On each side of a four-wheeled mower, one part holds a gearmotor and two wheel axles in line for their belts, 10,000 a year, out in the wet. Its back lies on the flat ends of bosses that stand 14 mm out of the body's side, which leaves room for the axles' nuts; in mm, x from the middle and z from the ground, the gearbox is at 0/97 with a boss 16 across and 2.5 high and four M3 holes at 45° on a 28 circle, the axles are at ±84/78.5 with necks of 12 across and 9 over level flats, each to be shifted 2 either way along x, and 4.2 screws enter the body at ±84/61, ±116/106 and ±32/90. A pulley turns from 5.3 outside the plane of the part's back, a hand tool must pass at x 0 up to z 53, and one wheel can press with 200 N, 47 outside the part. The part also closes the open back of the belts' cover, whose rim reaches x ±120.3, z 116.5 at the top, z 54 in the middle below and z 44.2 below the axles.

Belt centres must not depend on a plastic body, so motor and axles share one metal plate. It is blanked from 4.76 mm aluminium 5052-H32, with the bore and slots pierced in the same stroke, and anodised against the wet. That thickness leaves 0.5 mm to the pulley, so the four motor screws are countersunk flush.

The wheel's 200 N × 47 mm = 9.4 N m bends the plate at a slot. Even if the 33 mm of metal between the slot and the plate's end took it all, that would be 9,400 / (33 × 4.76² / 6) = 75 MPa, against a yield near 190.

The slots are 16.2 × 9.2 mm: the neck plus 4 mm of travel, and the flats with 0.2 mm of play. The motor bore is 16.2 mm. The lower edge rises to z 54 in the middle to let the tool pass, and drops to z 44 below the axles to close the cover, whose rim reaches z 44.2 there.

The model, in build123d:

```python
"""Motor plate. Carries one side's gearmotor and both axles, and closes the belt cover's back; y is the height above the ground."""

from build123d import *

AXLE_X, AXLE_Z = 84, 78.5
DRIVE_Z = 97  # both belts of a side are taut with the axles in the middle of their slots
LARGE_HOLE = 4.7
AXLE_NECK_D = 12
AXLE_NECK_FLATS = 9
AXLE_SLIDE = 2
PLATE_SHEET, PLATE_BORE, PLATE_HOLE, PLATE_SINK = 4.76, 16.2, 3.4, 6.8
PLATE_HALF = [(54, 54, 8), (77.5, 44, 20), (102, 44, 20), (125, 64, 10), (125, 121, 5)]  # x, z and corner radius
PLATE_SLOT = (AXLE_NECK_D + 2 * AXLE_SLIDE + 0.2, AXLE_NECK_FLATS + 0.2, 2.4)
PLATE_SCREWS = [(s * x, z) for x, z in ((AXLE_X, 61), (116, 106)) for s in (-1, 1)]
GEARBOX_SCREW_R = 14
COVER_SCREWS = [(-32, 90), (32, 90)]


def outline(points, plane=Plane.XZ):
    """A closed sketch through points (u, v), or (u, v, radius) for a rounded corner."""
    with BuildSketch() as sketch:
        Polygon(*[p[:2] for p in points], align=None)
        for u, v, radius in (p for p in points if len(p) == 3):
            fillet(sketch.vertices().sort_by_distance((u, v, 0))[0], radius)
    return plane * sketch.sketch


PLATE_OUTLINE = PLATE_HALF + [(-x, z, r) for x, z, r in PLATE_HALF[::-1]]

with BuildPart() as part:
    with BuildSketch():
        add(outline(PLATE_OUTLINE, Plane.XY))
        with Locations((-AXLE_X, AXLE_Z), (AXLE_X, AXLE_Z)):
            RectangleRounded(*PLATE_SLOT, mode=Mode.SUBTRACT)
        with Locations(*PLATE_SCREWS, *COVER_SCREWS):
            Circle(LARGE_HOLE / 2, mode=Mode.SUBTRACT)
    extrude(amount=PLATE_SHEET, dir=(0, 0, 1))
    with Locations((0, DRIVE_Z, PLATE_SHEET)):
        Hole(PLATE_BORE / 2)
        with PolarLocations(GEARBOX_SCREW_R, 4, 45):
            CounterSinkHole(PLATE_HOLE / 2, PLATE_SINK / 2, counter_sink_angle=90)

result = part.part
```
